This is the roof of a 300 mm wide, 350 mm deep bay in an indoor cable frame. Trunk cables drop through it.

Positions are from the bay's side (x), its front (y) and the roof's outer face (z, inwards).
- Two posts are welded into the rear corners. Each fills x 2 to 42, y 316 to 348.
- A bought brush grommet, 210 × 154 mm with 150 × 110 mm clear, lies on the outer face, centred at y 225. Its two M5 screws are 190 mm apart across the bay.
- Neighbouring bays bolt on with M6 at y 60 and 285, z 16.
- Knee braces seat at z 32, with M5 screws at x 25, y 218 and 237.
- Brackets for side panels seat at z 32, with an M5 screw at x 20, y 85.
- The trunks pull with 110 N, up to 120 mm ahead of the posts' rear faces; part of this arrives through the braces.
- Dry room; 1,000 a year.

The braces and brackets need a seat 32 mm inside the outer face, so the roof becomes a shallow pan with inward returns. It is 2 mm DC01, turret-punched and folded, welded to the posts and then powder coated. At 1,000 a year a press tool isn't worth its cost.

The side returns reach 40 mm in from the bay's side, which covers the screws at 20 and 25 mm. They end at y 316, where the posts begin. The front wall has a 20 mm return; the rear wall has none. The corners are notched by 6 mm so that the folds don't run into each other.

The entry is 170 × 130 mm: 10 mm clear of the brush's own opening all round, yet covered by its frame. All M5 threads are cut in drawn collars, because 2 mm of sheet holds only two and a half turns. Bolts to the next bay pass through 6.6 mm holes. The floor also has 12.5 and 13 mm holes near its corners, and the front wall two of 6.6 mm.

The model, in CadQuery:

```python
"""Entry pan, drawn upside down: z = 0 is the roof's outer face, and x = 0 the middle of the bay."""

import cadquery as cq

NARROW = 300
DEPTH = 350
THICK = 2
M6_CLEAR = 6.6
COLLAR = 2
RIM, SILL, NOSE, RELIEF = 32, 40, 20, 6  # a pan's wall, its side and front returns, its corner notch
FOOT_IN = 55
FOOT_Y = (32, 318)
FOOT_HOLE = 12.5
ANCHOR_IN, ANCHOR_HOLE = 95, 13  # like the foot holes, used only in the bay's base, which is punched alike; empty in the roof
TIE_Y = (60, 285)  # bolts from bay to bay
TRIM_IN = 15  # holes in the pans' front walls; every _IN is measured in from a bay's side
ENTRY, ENTRY_Y, BRUSH_SCREW = (170, 130), 225, 95  # trunk entry in the roof, for ten boxes' forty trunks
POST_Y = 316
BRACE_IN = 25
KNEE = 65
BRACE_HOLES = (14, 33)
SIDE_SCREW_Y = (85, 330)
CLEAT_HOLE = 18
SIDES = (-1, 1)


def block(wide, y0, y1, z0, z1):
    """A block centred on the pan's width."""
    return cq.Workplane(origin=(0, y0, z0)).box(wide, y1 - y0, z1 - z0, centered=(True, False, False))


def holes(body, places, d):
    """Holes in the floor."""
    return body.cut(cq.Workplane().pushPoints(places).circle(d / 2).extrude(THICK))


def collars(body, places, z, way, d=5, t=THICK, high=COLLAR):
    """Tapped holes, each with a drawn collar on the far side of the sheet."""
    face = cq.Workplane(origin=(0, 0, z)).pushPoints(places)
    depth = way * (t + high)
    return body.union(face.circle((d + t) / 2).extrude(depth)).cut(face.circle(d / 2).extrude(depth))


width = NARROW
x = width / 2
inside = width - 2 * THICK
bend = 2 * THICK  # outer radius; the inner one is THICK
start = NOSE + 0.5

# floor, front and rear wall
pan = (
    block(width, 0, DEPTH, 0, RIM)
    .edges("|X and (<Z or <Y)")
    .fillet(bend)
    .cut(
        block(width, THICK, DEPTH - THICK, THICK, RIM - THICK)
        .edges("|X and (<Z or <Y)")
        .fillet(THICK)
    )
    .cut(block(width, NOSE, DEPTH - THICK, RIM - 2 * THICK, RIM))
)
pan = pan.cut(
    cq.Workplane().pushPoints([(s * x, DEPTH / 2) for s in SIDES]).box(2 * RELIEF, DEPTH, 2 * RELIEF)
)

# side walls; their bends end short of the front return, to clear the punch
walls = (
    block(width, start, DEPTH - RELIEF, 0, RIM - RELIEF)
    .edges("|Y and <Z")
    .fillet(bend)
    .cut(block(inside, start, DEPTH - RELIEF, THICK, RIM - RELIEF).edges("|Y and <Z").fillet(THICK))
)
pan = pan.union(walls).union(
    cq.Workplane(origin=(0, 0, RIM / 2))
    .pushPoints([(s * (x - THICK / 2), DEPTH / 2) for s in SIDES])
    .box(THICK, DEPTH - 2 * THICK - 1, RIM - 2 * RELIEF)
)

# sills
sills = (
    block(width, start, POST_Y, RIM / 2, RIM)
    .edges("|Y and >Z")
    .fillet(bend)
    .cut(block(inside, start, POST_Y, RIM / 2, RIM - THICK).edges("|Y and >Z").fillet(THICK))
    .cut(block(width - 2 * SILL, start, POST_Y, RIM / 2, RIM))
)
pan = pan.union(sills)

pan = holes(pan, [(s * (x - FOOT_IN), y) for s in SIDES for y in FOOT_Y], FOOT_HOLE)
pan = holes(pan, [(s * (x - ANCHOR_IN), y) for s in SIDES for y in FOOT_Y], ANCHOR_HOLE)
pan = pan.cut(
    cq.Workplane("YZ").pushPoints([(y, RIM / 2) for y in TIE_Y]).circle(M6_CLEAR / 2).extrude(x, both=True)
)
pan = pan.cut(
    cq.Workplane("XZ")
    .pushPoints([(s * (x - TRIM_IN), RIM / 2) for s in SIDES])
    .circle(M6_CLEAR / 2)
    .extrude(-THICK)
)
pan = collars(pan, [(s * (x - BRACE_IN), POST_Y - KNEE - k) for s in SIDES for k in BRACE_HOLES], RIM, -1)
pan = collars(pan, [(s * (x - THICK - CLEAT_HOLE), SIDE_SCREW_Y[0]) for s in SIDES], RIM, -1)

pan = pan.cut(cq.Workplane().center(0, ENTRY_Y).rect(*ENTRY).extrude(THICK))
pan = collars(pan, [(s * BRUSH_SCREW, ENTRY_Y) for s in SIDES], 0, 1)

result = pan
```
